A guardrail panel on a raised service deck needs its middle bar, which stops a person from slipping through below the handrail. It joins two upright posts of 45 mm square tube whose facing sides are 1423 mm apart, and its middle lies 656 mm above the deck floor. The toe board's top is 116 mm above that floor, and the handrail's underside 1161 mm. Someone may step on it or fall against it, so allow 1 kN at mid-length from any direction. The deck is indoors and moves with a machine. Sixty a year are wanted.

A load from any direction suits a square tube. I take 45 × 45 × 3 mm, the width of the posts, so that the faces lie flush and the weld runs round all four sides.

As a simple beam it bends with 1000 × 1.423/4 = 356 Nm. With its rounded corners the tube has a section modulus of about 6100 mm³, which gives 58 MPa. A load at 45° bends it over its corners, where the modulus is about 4700 mm³ and the stress 76 MPa. The sag is 2 mm either way; S235 is ample.

The gap below the rail is too wide. From its underside, at 633.5 mm, down to the toe board is 517.5 mm, and ISO 14122-3 allows 500 mm; the 482.5 mm up to the handrail is in order. I ask the toe board's designer to raise it by 20 mm before the deck is made, to 136 mm above the floor, which leaves 497.5 mm. The rail itself stays as it is: set midway instead, it would leave 500 mm both above and below, with nothing to spare for tolerances.

The ends are cut square at 1423 mm, and their top and bottom walls butt against the flats of the posts. At the two flush sides the posts' corners round away with a radius of 6 mm, and the weld has to fill that groove; there is nothing to cope or drill. The posts also close the tube's ends against dirt. One saw cut at each end is all the work before welding and painting.

The model, in build123d:

```python
"""Front knee rail."""

from collections import namedtuple
from build123d import *

Z = Vector(0, 0, 1)
CUT = Mode.SUBTRACT
POST = (45, 45, 3)
PANEL_W = {"front": 1513, "side": 713, "rear": 560}
Cut = namedtuple("Cut", "kind points way d depth more")
CUTS = []  # the machined features, as they are built; way points out of the metal


def tube(w, h, wall, length, start=0, end=0):
    """Hollow section along z; start and end are mitres, which move the cut by their tangent times x."""
    reach = w * 2
    with BuildSketch(Plane.XY.offset(-reach)) as sketch:
        RectangleRounded(w, h, 2 * wall)
        RectangleRounded(w - 2 * wall, h - 2 * wall, wall, mode=CUT)
    extrude(sketch.sketch, length + 2 * reach)
    split(bisect_by=Plane(origin=(0, 0, 0), z_dir=Z.rotate(Axis.Y, -start)), keep=Keep.TOP)
    split(bisect_by=Plane(origin=(0, 0, length), z_dir=Z.rotate(Axis.Y, -end)), keep=Keep.BOTTOM)
    CUTS.append(Cut("saw", [], Z, 0, length, dict(w=w, h=h, wall=wall, start=start, end=end)))


size = POST
length = PANEL_W["front"] - 2 * POST[0]
start = 0
end = 0

with BuildPart() as part:
    tube(*size, length, start, end)

result = part.part
```
